- A ring on a rail axle that stops the wheel bearing from moving inward, and carries a toothed speed ring and a current-collecting slip ring.
- Axle seat: 143.17 mm diameter, ground.
- Datum: the bearing's inner face, which bears on this part. Side load up to 50 kN, at 300 rpm.
- Speed ring: 6 thick, 164.4 bore, three M6 threads on a 190 circle. Its inboard face is 66.5 from the datum.
- Slip ring: bronze, 163.83 bore, 46 long, shrunk on between speed ring and bearing. Current must pass from it to the axle.
- Outdoors, under a car. Quantity: 24 a year.

Fifty kilonewtons of side load and a clean current path both point to a shrink fit, with no screws or keys in the axle. The collar is turned from C45 and its 143 bore ground, for 0.17 mm of interference. With a neck of 164 that presses at about 30 MPa, and over some 69 mm of seat at 0.12 friction it holds about 110 kN.

The neck runs 66.5 mm from the bearing to a flange. The speed ring slides on first and is screwed against the flange, then the slip ring is shrunk on behind it, so both are placed from one turned shoulder. The flange is 212 across and 11.5 thick, with three 6.6 holes, so the screws go in from the open side. Total length is 78. Bore and neck stay unpainted, because paint would break the current path. The end face at the bearing, the flange's face under the speed ring and the spots under the three screw heads stay bare too, because paint would be crushed there and let the joints work loose; the rest is painted.

CAD program (CadQuery, mm):

```python
"""Axle collar."""

import cadquery as cq

COLLAR_BORE = 143
COLLAR_PCD = 190
SPEED_RING_X = 446
NECK_D = 164
SIDE_X = 560
ARM_T = 95
ARM_IN = SIDE_X - ARM_T / 2
CLEAR = {3: 3.4, 4: 4.5, 5: 5.5, 6: 6.6, 8: 9, 10: 11, 12: 13.5, 16: 17.5, 20: 22, 24: 25}

COLLAR_L = 78
COLLAR_SEAT = ARM_IN - SPEED_RING_X

collar = (
    cq.Workplane("XY")
    .circle(NECK_D / 2)
    .circle(COLLAR_BORE / 2)
    .extrude(COLLAR_L)
    .union(
        cq.Workplane("XY", origin=(0, 0, COLLAR_SEAT))
        .circle(106)
        .circle(COLLAR_BORE / 2)
        .extrude(COLLAR_L - COLLAR_SEAT)
    )
)

# Both ends, then the flange's rim at the seat
collar = collar.faces("<Z or >Z").edges().chamfer(1)
collar = collar.edges(cq.selectors.RadiusNthSelector(-1)).edges("<Z").chamfer(1)

result = (
    collar.faces(">Z")
    .workplane(origin=(0, 0, COLLAR_L))
    .polarArray(COLLAR_PCD / 2, 0, 360, 3)
    .hole(CLEAR[6], COLLAR_L - COLLAR_SEAT)
)
```
